Each leg of a small walking toy hangs on a crank. One design has to serve both ends of the drive shaft, 120,000 a year. Distances are outward from the shaft's shoulder, in mm.
- Shaft end: 3.4 shoulder, then a D-shaped stub 2.56 across and 1.7 long, its flat 0.78 from the axis. The flats at both ends face the same way, yet the two crank pins must stand half a turn apart.
- Leg: 2.0 thick, lying at 2.0 to 4.0, with a 2.2 hole that circles at 3.0 radius.
- Next to it: a fixed boss 3.0 across, 6.2 from the shaft's axis, as high as 1.8.
- Torque: 4 mN m at stall, possibly all on one leg.
- A child presses it on, without tools.

The half turn comes from the geometry. The pin stands at right angles to the direction the flat faces. Turned over for the other end of the shaft, the wheel keeps its flat in place and its pin lands on the opposite side. One mould then makes both.

The disc is 8.6 mm across. It reaches 0.3 beyond the pin's edge and stays 0.4 mm clear of the fixed boss. At 1.8 thick it covers the whole stub and leaves 0.2 to the leg.

The pin is 2.0 mm across and 2.2 long, ending flush with the leg. At stall it carries 4 / 3 = 1.3 N, centred 1.2 mm from the disc: 1.6 N mm, or 2 MPa.

The D-shaped hole is 2.5 across, 0.06 tighter than the stub, with a lead-in. Injection-moulded acetal gives the pin a slippery surface for the leg.

The part in CadQuery (millimetres):

```python
"""Crank wheel."""

import math
import cadquery as cq

PEG_D = 2.0
RUN = 0.2
LEAD = 0.3
THROW = 3.0
CRANK_D = 8.6
CRANK_T = 1.8
STUB_D = 2.5
STUB_FLAT = 0.5
LEG_T = 2.0


def peg(start, length, d=PEG_D):
    """A pin with a lead-in at its end."""
    return (
        cq.Workplane("XZ", origin=start)
        .polyline([(0, 0), (d / 2, 0), (d / 2, length - LEAD), (d / 2 - LEAD / 2, length), (0, length)])
        .close()
        .revolve(360, (0, 0), (0, 1))
    )


def d_shape(stations, d):
    """A D-shaped pin with its flat toward +y, through (z, extra width) stations."""
    rings = []
    for z, more in stations:
        r = (d + more) / 2
        x, y = math.sqrt(r**2 - (r - STUB_FLAT) ** 2), r - STUB_FLAT
        ring = cq.Workplane("XY", origin=(0, 0, z)).moveTo(-x, y).threePointArc((0, -r), (x, y)).close()
        rings.append(ring.val())
    return cq.Workplane(obj=cq.Solid.makeLoft(rings, True))


def make_crank_wheel():
    return (
        cq.Workplane("XY")
        .circle(CRANK_D / 2)
        .extrude(CRANK_T)
        .union(peg((THROW, 0, CRANK_T), RUN + LEG_T))
        .cut(d_shape([(0, LEAD), (LEAD, 0), (CRANK_T, 0)], STUB_D))
    )


result = make_crank_wheel()
```
